This ring is the only seal in a small butterfly valve: it must seal the shut disc, the stem and the body joint from 0.01 mbar to 16 bar, in air, nitrogen or water at -9 to 93 °C. Measured from the centre where pipe and stem axes cross, the closed metal body offers a pocket 35 mm across and 20 mm long, with a groove at each end between 28.4 and 35 mm diameter that reaches 12.5 mm from centre, and a 24 mm bore beyond; the one-piece disc has a spherical rim of 25.2 mm, flat shoulders 10.6 mm out along the stem axis, and a 10.85 mm stem and pivot running in 14 mm bushes that start 16 mm out. The disc turns 90° in it, it has to be stretched over the pivot at assembly, and 3,000 are needed a year.

One piece has to seal three places and survive being stretched, so it is high-tear silicone of 70 Shore A, compression moulded with two side pins and post-cured.

At 34.8 mm it drops into the pocket. At 21.6 mm wide it is squeezed 0.8 mm at each end, which seals the joint. Lips to 12 mm key into the grooves, and two 1 mm flutes along the outside vent them.

The bore is 24 mm, so the disc presses at least 0.6 mm into a 5.4 mm wall. Round the stem, flats at 9.8 mm take 0.8 mm of squeeze from the shoulders, and 10.2 mm holes grip the 10.85 mm journals. The flats join the bore at R4, because a sharp crease would cross the sealing band. Recesses 14 mm across receive the bush ends.

Silicone lets some gas through, which is acceptable at 0.01 mbar. The cold seal at 16 bar needs a test.

The part in build123d (millimetres):

```python
"""Seat. Bore along Z, stem holes along X."""

from build123d import *

BORE = 24  # that of KF25 tube and centring ring
POCKET = 10
SEAT_D, SEAT_W = 34.8, 21.6  # drops into the pocket; the lands swell it out to the wall, and the bore closes only 0.2
LIP_ID, LIP_END, SEAT_ROUND = 28.6, 12, 0.5
SEAT_HOLE, SEAT_FLAT, FLAT_END = 10.2, 9.8, 7.5  # the holes grip the stem; the disc's shoulders squeeze the flats
FLAT_BLEND = 4  # the flats run smoothly into the bore, so that no crease crosses the disc's sealing band
VENT_D = 1  # two flutes vent the lip grooves to the air side
BUSH_D = 14
BUSH_FROM = 16  # each bush stands in a recess of the seat, keys it and backs the stem seal


def section(*corners):
    """Half section about Z through (radius, z) or (radius, z, fillet) corners."""
    with BuildSketch(Plane.XZ) as sketch:
        with BuildLine():
            Polyline([c[:2] for c in corners], close=True)
        make_face()
        for r, z, radius in (c for c in corners if len(c) == 3):
            fillet(sketch.vertices().sort_by_distance((r, z))[0], radius)
    return sketch.sketch


def radial(angle, z):
    """Plane on the bore axis at height z that faces outward at the angle."""
    return Plane(origin=(0, 0, z), x_dir=(0, 0, 1), z_dir=Vector(1, 0, 0).rotate(Axis.Z, angle))


with BuildPart() as seat:
    revolve(section(
        (0, 0), (SEAT_D / 2, 0), (SEAT_D / 2, LIP_END, SEAT_ROUND), (LIP_ID / 2, LIP_END, SEAT_ROUND),
        (LIP_ID / 2, SEAT_W / 2, SEAT_ROUND), (0, SEAT_W / 2)), Axis.Z)
    with BuildSketch() as bore:  # bore, with a flat for each shoulder of the disc
        Circle(BORE / 2)
        Rectangle(2 * SEAT_FLAT, SEAT_D, mode=Mode.INTERSECT)
        fillet(bore.vertices(), FLAT_BLEND)
    extrude(amount=SEAT_W, mode=Mode.SUBTRACT)
    ramp = section((0, FLAT_END), (SEAT_FLAT, FLAT_END), (BORE / 2, POCKET), (BORE / 2, LIP_END), (0, LIP_END))
    revolve(ramp, Axis.Z, mode=Mode.SUBTRACT)  # the flats slope down to the body's bore
    with PolarLocations(SEAT_D / 2, 2, 90):
        Hole(VENT_D / 2)
    mirror(about=Plane.XY)
    with Locations(*(radial(angle, 0).offset(SEAT_D / 2) for angle in (0, 180))):
        CounterBoreHole(SEAT_HOLE / 2, BUSH_D / 2, SEAT_D / 2 - BUSH_FROM, SEAT_D / 2)

result = seat.part
```
